- Show from every side that a robot arm is live, by spreading the light of an LED strip round its base joint. Also cover the joint's turning seam and screws.
- Datum: the shoulder of the fixed pedestal, 130 mm across, on which the ring stands.
- Pedestal: groove 124.9 mm across up to 1.2 mm, then a rim 126.9 mm across up to 2.7 mm.
- LED strip: 111.4 mm across its face, from 9.7 to 13.7 mm up.
- Turning link: 118 mm across, starting 22 mm up, with a 115.6 mm rim just below it. The ring must not touch either. Higher up the link bends, and narrows to a neck of about 85 by 108 mm.
- It must come off without dismantling the arm. A wire clip closes it, 5.5 mm up; its two 1 mm legs stand 7.6 mm apart when free.
- No load but knocks and wiping; 40 a year.

Opal polycarbonate scatters the light and survives knocks. Forty rings a year don't pay for a mould, so the ring is turned from tube.

A 1 mm bead inside the lower edge snaps behind the pedestal's rim. To pass it the ring must grow by 0.95 mm in radius, or 6 mm round the circumference, so it is cut through with a 0.5 mm slit and sprung open. To leave the arm it is lifted to the link's neck and opened to 108 mm there, so that it slips off sideways. The lip's edge lies 4.3 mm inside the middle of the section, which has a radius of 62.8 mm, so this strains it by 2 x 4.3 x 108 / (3π x 62.8²) = 2.5%. Polycarbonate bears about 4% for a moment. Two 1 mm holes, 8 mm apart across the slit, take the clip, whose closer legs draw the ring tight.

The wall grows from 1.5 mm at the bottom to 1.7 mm under the lip and stands about 6.5 mm off the strip, which blends the single LEDs into a band. From 130 mm at the bottom the outside tapers to 125 mm, leading the eye from the pedestal to the narrower link.

At the top a lip turns inward to 117 mm. It leaves 0.7 mm to the link above and 0.7 mm to the rim inside it, so the seam is hidden but nothing rubs.

The model, in build123d:

```python
"""Base light ring. Diffuser over the radial screws and the turning seam."""

import math
from build123d import *

SEAT_WALL = 1.8
GLUE_GAP = 0.2
RING_PROUD, RING_WALL, RUNNING_GAP = 1, 1.5, 0.7
BASE_RING, BASE_RING_TOP = 130, 125
BEAD, BEAD_DEPTH, RIM_TOP = 1.2, 1, 2.7  # the ring's bead snaps in behind a rim
SLIT = 0.5  # the ring is sprung open to go on
CLIP_WIRE = 1
CLIP_SPAN = 8
CLIP_Z = 5.5
SLIDE = 0.01  # off the cable tube, g6: the inner ring of the tube's bearing floats on it
SHAFT_STEP = 0.1  # the ends of the motor shaft are so much thinner than its seats, so that the bearings slip over them
EDGE = 0.3  # chamfer on the lower outer edge
SEAL_W, BOARD_T = 4, 1.6
SPRING_H = 1.2
LIP = 1.5
FLANGE_T = 4
HUB_H = 7
TUBE_WALL = 1
SPIGOT = 1.2
TUBE_BALL_W = 4
READER, READ_HEAD, AIR_GAP = (5, 5, 0.9), (4, 8, 2.1), 0.4  # of the output's and of the motor's encoder: radial, along the track, height
MOTOR_POLE = 2
MOTOR_RING_T = 1.4
BUS_D = 3
TIE_AT = 4.5
NECK_AT = 90
MOTOR_AT = 240
HALL_AT = 0
BRAKE_AT = 312
SENSOR_AT = 290
BUS_AT = 22
PLUGS = {"Power inlet": (12, 20, 5.3), "Power outlet": (10.6, 6, 16), "Wrist power outlet": (8.8, 4.4, 15), "Bus inlet": (9, 7, 5), "Bus outlet": (9, 4.2, 6), "Tool outlet": (9, 4.2, 6),
         "Motor plug": (11, 5.3, 21), "Hall plug": (8, 3, 6.3), "Sensor plug": (6, 3.4, 5.7), "Brake plug": (5, 3.4, 5.7), "Light plug": (5, 5, 3.4)}


class Drive:
    """One size of drive. z runs along the axis toward the output, from the mouth of the link that holds the motor."""

    def __init__(s, name, **sizes):
        s.name = name
        vars(s).update(sizes)
        s.seat = s.skin - 2 * SEAT_WALL
        s.sleeve = s.seat - 2 * GLUE_GAP
        s.pilot = s.stator + 7
        s.rim = s.pilot / 2 + 0.7
        s.lip = s.ledge / 2 - LIP
        s.board = s.pilot - 2
        s.hub_seat = s.shaft_bore + 0.3
        s.tube = s.bore + 2 * TUBE_WALL
        s.journal = s.tube - SLIDE
        s.shaft_end = s.shaft - SHAFT_STEP
        s.block_pcd = s.rim + s.lip
        s.overhang = (s.motor_l - s.stack) / 2
        # toward the output
        s.z_radial = s.z_gear / 2
        s.z_cam = s.z_gear + 2.5
        s.z_inner = s.z_gear + s.spline_w
        s.z_outer = s.z_inner + 1.5
        s.z_dog = s.z_outer - s.dog_ear - s.screw
        s.z_flex = s.z_outer + s.roller_w
        s.z_flange = s.z_flex + s.flex_t
        s.z_diaphragm = s.z_flange - SPIGOT
        s.z_insert = s.z_flange + FLANGE_T
        s.z_insert_end = s.z_insert + 2 * s.screw + 0.5
        s.z_hub = s.z_insert + HUB_H
        # toward the board
        s.z_wall = s.z_gear - SEAL_W - 1 - s.ball_w
        s.z_stack = s.z_wall - 1 - s.overhang
        s.z_shield = s.z_stack - s.stack - s.overhang - 1
        s.z_brake = s.z_shield - s.ball_w - SPRING_H - 1.3
        s.z_shield_screw = (s.z_shield + s.z_brake) / 2
        s.z_end = s.z_brake - 1
        s.z_board = s.z_brake - s.pillar
        s.z_track = s.z_board + READER[2] + AIR_GAP
        s.z_tube = s.z_track + 0.7
        s.z_rear = s.z_board + READ_HEAD[2] + AIR_GAP + MOTOR_RING_T
        s.z_tail = s.z_rear + 1
        s.z_journal = s.z_rear + TUBE_BALL_W + 1
        s.seats = (s.z_shield - s.ball_w - 0.5, s.z_shield), (s.z_wall, s.z_wall + s.ball_w + 0.5)  # of the motor's bearings on the shaft
        s.z_back = s.z_board - BOARD_T
        # screw circles; the radial screws stand in groups, so that a driver passes the links' necks
        s.radials = [s.group_at + 2 * k * 360 / s.n + angle for k in range(s.n // 2) for angle in s.group]
        s.spline_at = NECK_AT + 180 / s.n
        s.spline_grip = s.spline_screw - 1.6 * s.screw
        s.lead_r = s.rear_pcd / 2
        s.sensor_r = (s.teeth_d + s.race) / 4
        s.notch_r = s.ledge / 2 - 0.8
        # places of the cables in the bore, and of connectors, readers and ties on the board: x, y, turn
        s.lanes = {"Power": (0, -0.23 * s.bore), "Bus": (0, 0.25 * s.bore), "Sensor": (0.34 * s.bore, -0.14 * s.bore)}
        r = s.board / 2 - 5.5
        s.back_plugs = {"Power inlet": (-s.inlet_x, s.inlet_y - PLUGS["Power inlet"][1] / 2, 0), "Bus inlet": (s.inlet_x - 2, s.inlet_y - PLUGS["Bus inlet"][1] / 2, 0),
                        s.outlet: (0, s.outlet_y, 180), "Bus outlet": (*polar(r, BUS_AT), BUS_AT + 90), "Sensor plug": (*polar(r, SENSOR_AT), SENSOR_AT + 90),
                        "Light plug": (r - 2, 0, -90)}  # on the back, so that its lead goes through the pilot bore ahead of the board
        s.front_plugs = {name: (*polar(s.lead_r, at), at + 90) for name, at in (("Motor plug", MOTOR_AT), ("Hall plug", HALL_AT), ("Brake plug", BRAKE_AT))}
        s.reader, s.read_head = (0, s.nonius_r), (s.poles * MOTOR_POLE / 2 / math.pi, 0)
        s.ties = {lane: (s.back_plugs[f"{lane} inlet"][0], s.inlet_y + TIE_AT, d) for lane, d in (("Power", s.inlet_d), ("Bus", BUS_D))}  # x, y, cable


def polar(r, angle):
    return r * math.cos(math.radians(angle)), r * math.sin(math.radians(angle))


LARGE = Drive(
    "Large", skin=118, band=22, ledge=109, z_ledge=14, bonded=30, z_gear=9, bore=18, power_d=4.5, core_d=1.7, phase_d=4,
    n=8, group_at=44, group=(-5, 5), screw=4, fine=3, radial_screw=12, spline_screw=30, output_screw=30, dog_screw=35, cam_screw=12,
    pin=4, dowel=35, dog_dowel=14, index=5, dog_ear=2, mesh=3, block_at=175, block_arc=36,
    size=25, teeth_d=63.5, spline_w=10, spline_pcd=77, cam_pcd=29, flex_t=3, rated=67, peak=157,  # strain wave gear
    gear=110, race=89.5, roller=4, roller_w=16, output_pcd=102, o_ring=91, spline_ring=68,  # crossed roller bearing
    stator=85, stack=13, motor_l=24, stator_bore=63, rotor_bore=51, stator_rim=2.2, motor_nm=1.4, amps=9.2,
    shaft=40, shaft_bore=37, ball_d=50, ball_w=6, ball_name=6708, waves=8, preload=100, tube_seal=35, tube_ball=27, tube_ball_name=6704, hub_press=0.04,
    nonius=34, nonius_pole=1.5, nonius_r=13.48, chip="iC-MU150", motor_ring=49.5, poles=72,  # encoders
    brake_d=69, brake_l=13, brake_nm=1.2, rear_pcd=76, pillar=19, inlet_x=24, inlet_y=16, inlet_d=4.5, outlet="Power outlet", outlet_y=24,
    grams=dict(spline=215, flex=140, cam=175, inner=290, outer=400, stack=164, windings=171, rotor=120, ball=11, tube_ball=5.9, brake=255, disc=22, ring=8, motor_ring=3))
UP = (Align.CENTER, Align.CENTER, Align.MIN)


def outline(outside, inside):
    """The section of a turned piece. Both lists run toward +z; a corner is radius, z and perhaps a chamfer."""
    corners, points = [*outside, *inside[::-1]], []
    for k, (r, z, *cut) in enumerate(corners):
        for r2, z2, *_ in (corners[k - 1], corners[(k + 1) % len(corners)]) if cut else ():
            part = cut[0] / math.hypot(r2 - r, z2 - z)
            points.append((r + (r2 - r) * part, z + (z2 - z) * part))
        points += [] if cut else [(r, z)]
    return points


def section(outside, inside):
    with BuildSketch(Plane.XZ) as sketch:
        Polygon(*outline(outside, inside), align=None)
    return sketch.sketch


def light_ring_section(s, base=False):
    r, top = BASE_RING / 2 if base else s.skin / 2 + RING_PROUD, s.band - RUNNING_GAP
    bead = [(r - RING_WALL - BEAD_DEPTH, 0), (r - RING_WALL - BEAD_DEPTH, BEAD - 0.1), (r - RING_WALL, BEAD - 0.1)]
    if not base:
        return [(r, 0, EDGE), (r, top, EDGE)], [*bead, (r - RING_WALL, top)]
    small = BASE_RING_TOP / 2
    return ([(r, 0, EDGE), (r, RIM_TOP + 1), (small, top, 1.2)],
            [*bead, (r - RING_WALL, RIM_TOP + 1), (small - RING_WALL, top - RING_WALL), (s.skin / 2 - 0.5, top - RING_WALL), (s.skin / 2 - 0.5, top)])


def clip_holes(r):
    return [Pos(r, side * CLIP_SPAN / 2, CLIP_Z) * Rot(0, 90, 0) for side in (-1, 1)]


s = LARGE
base = True

with BuildPart() as ring:
    revolve(section(*light_ring_section(s, base)), Axis.Z)
    Box(BASE_RING, SLIT, 3 * s.band, align=(Align.MIN, Align.CENTER, Align.CENTER), mode=Mode.SUBTRACT)
    with Locations(*clip_holes(0)):
        Cylinder(CLIP_WIRE / 2, BASE_RING, align=UP, mode=Mode.SUBTRACT)

result = ring.part
```
